- Grips one end of an open toothed belt under the carriage of a linear axis.
- Belt: AT10, 16 mm wide, 10 mm pitch, teeth down. Teeth are 2.5 mm high and 5 mm wide at the tip, with 25° flanks. At least eight must engage.
- Heights from the beam's top: belt lands at 5.75 mm, cords at 6.65 mm. The plate must not rub on the beam.
- A pressing block above pulls down with 9 kN in all, through M4 screws beside the belt.
- A steel anchor, 61 mm long and 60 mm wide, has a passage 36.6 mm wide in which the plate slides. The upright edges at the passage's mouths are rounded to 2.5 mm. M5 screws parallel to the belt, 24.5 mm to each side of its middle and level with its cords, draw the plate toward the anchor.
- Pull at a stall: up to 1,790 N.
- 800 a year.

Eight teeth at 10 mm pitch make the plate 80 mm long. It is 36 mm wide, to slide in the passage with 0.3 mm each side, and clears the beam by 1 mm. That leaves 4.75 mm of height under the belt's lands and 2.15 mm under the grooves, so it is steel, milled from free-cutting flat bar and blackened.

The grooves are 2.6 mm deep, so the belt rests on its lands and not on its tooth tips. They are closed pockets, 19 mm long at the floor for the 16 mm belt. Six M4 threads sit beside the lands between them.

An ear on each side takes an M5 screw level with the cords, so the pull does not tip the plate. Each ear carries 895 N at 6.5 mm from the body. On a root 12 mm long and 4.75 mm high that is about 51 MPa in bending, eased by 2.6 mm fillets. The screw lies 3.3 mm above the root's middle, so it also twists the root: about 42 MPa in shear, to which the pull itself adds 24 MPa. Together these equal some 115 MPa in tension, under a third of the yield of cold-drawn bar, about 400 MPa. Outside the root the ear rises to 10 mm to enclose the screw hole. The nose tapers to 21 mm.

The model, in CadQuery:

```python
"""Toothed plate. The belt lies teeth down in grooves of the AT10 form.

The nose is at x = 0, and the anchor lies toward -x. z = 0 is the plate's underside, 1 mm above the beam's top.
"""

import math
import cadquery as cq

GRID = 45
CLEAR = {4: 4.5, 5: 5.5, 6: 6.6, 8: 9}  # clearance holes
BEAM_H = 2 * GRID
AXLE_Z = 68
PITCH = 10
TOOTH_TIP = 5
FLANK = 25
TEETH = 18
PITCH_R = TEETH * PITCH / (2 * math.pi)
BELT_R = 27.75  # where the belt's lands lie
JAW_TEETH, NOSE_W, CLAMP_W, CLAMP_R, TAPER_L = 8, 21, 36, 2, 12
CLAMP_L = JAW_TEETH * PITCH
JAW_Z = BEAM_H + 1
JAW_LAND = AXLE_Z + BELT_R - JAW_Z
GROOVE_L, GROOVE_DEPTH, GROOVE_R = 19, 2.6, 1.6
CLAMP_SCREWS = [(-land * PITCH, k * 12.5) for land in (2, 5, 7) for k in (1, -1)]
TENSION_Y, TENSION_Z = 24.5, AXLE_Z + PITCH_R  # a screw on each side, level with the belt's cords, so that the clamp is not tipped
EAR_X, EAR_L, EAR_H, EAR_ROOT = -30, 12, 10, 2.6  # the toothed plate's ears, which those screws draw
ANCHOR_W = 60


def clamp_body(height):
    """A belt clamp's tapered nose and body, with all its upright corners rounded."""
    half = [(0, NOSE_W / 2), (-TAPER_L, CLAMP_W / 2), (-CLAMP_L, CLAMP_W / 2)]
    return (
        cq.Workplane("XY")
        .polyline(half + [(x, -y) for x, y in reversed(half)])
        .close()
        .extrude(height)
        .edges("|Z")
        .fillet(CLAMP_R)
    )


def groove_outline(grow):
    """A groove's rounded outline, grown on all sides."""
    return (
        cq.Sketch()
        .rect(TOOTH_TIP + 2 * grow, GROOVE_L + 2 * grow)
        .vertices()
        .fillet(GROOVE_R + grow)
    )


# an ear at each side
ears = (
    cq.Workplane("XY", origin=(EAR_X - EAR_L / 2, 0, 0))
    .box(EAR_L, ANCHOR_W, EAR_H, centered=(True, True, False))
    .edges("|Z")
    .fillet(CLAMP_R)
)
plate = (
    clamp_body(EAR_H)
    .union(ears)
    .edges("|Z")
    .edges(
        cq.selectors.BoxSelector(
            (EAR_X - EAR_L - 1, -CLAMP_W / 2 - 1, -1),
            (EAR_X + 1, CLAMP_W / 2 + 1, EAR_H + 1),
        )
    )
    .fillet(EAR_ROOT)
)
plate = plate.cut(
    cq.Workplane("XY", origin=(0, 0, JAW_LAND))
    .box(2 * CLAMP_L, CLAMP_W + 2 * CLAMP_R, EAR_H, centered=(True, True, False))
)

flare = GROOVE_DEPTH * math.tan(math.radians(FLANK))
groove = (
    cq.Workplane("XY", origin=(0, 0, JAW_LAND - GROOVE_DEPTH))
    .placeSketch(
        groove_outline(0),
        groove_outline(flare).moved(cq.Location(cq.Vector(0, 0, GROOVE_DEPTH))),
    )
    .loft()
)
for k in range(JAW_TEETH):
    plate = plate.cut(groove.translate((-(k + 0.5) * PITCH, 0, 0)))

result = (
    plate
    .copyWorkplane(cq.Workplane("XY"))
    .pushPoints(CLAMP_SCREWS)
    .circle(4 / 2)
    .cutBlind(EAR_H)
    .copyWorkplane(cq.Workplane("YZ", origin=(EAR_X, 0, TENSION_Z - JAW_Z)))
    .pushPoints([(k * TENSION_Y, 0) for k in (1, -1)])
    .circle(CLEAR[5] / 2)
    .cutBlind(-EAR_L)
)
```
